At each end of a floor track, two posts stop a 4.5 t rail cart that arrives at 0.24 m/s. Each post stands welded on a flat steel base plate and carries a rubber buffer, 75 mm in diameter and 50 mm long, on an M12 stud 20 mm long; the buffer's axis lies 115 mm above the plate and points along the rails. If one buffer touches first, squashes by 25 mm and the drive keeps pushing, its post takes about 16 kN along that axis. The hall is dry, and 48 posts are needed a year.

The post is a short cantilever, so its thickness along the rails decides. A piece of 80 x 30 mm flat bar has a section modulus of 80 x 30² / 6 = 12,000 mm³. At the foot, 16 kN x 115 mm gives 153 MPa, under the 225 MPa yield of S235 at this thickness, so a gusset isn't needed.

The 80 mm width backs the whole 75 mm buffer. Sawn 165 mm long, the post also reaches 12.5 mm above the buffer's upper edge, so the rubber is supported all round.

Making it takes one saw cut and one M12 thread, drilled straight through. The 30 mm thickness takes the 20 mm stud with room to spare. The square lower end stands on the base and can be welded all round.

The model, in CadQuery:

```python
"""Stop post. x is up and z runs along the rails; the origin is in the middle of the post, 82.5 mm above the base plate."""

import cadquery as cq

RAIL_H = 30
STOP_T = 15
STOP_POST_H = 165
STOP_POST_W = 80
STOP_POST_T = 30
WHEEL_D = 200
AXLE_Z = RAIL_H + WHEEL_D / 2


def make_stop_post():
    return (
        cq.Workplane("XY")
        .box(STOP_POST_H, STOP_POST_W, STOP_POST_T)
        .faces(">Z")
        .workplane(origin=(0, 0, 0))
        .center(AXLE_Z - STOP_T - STOP_POST_H / 2, 0)
        .hole(12)  # M12, buffer
    )


result = make_stop_post()
```
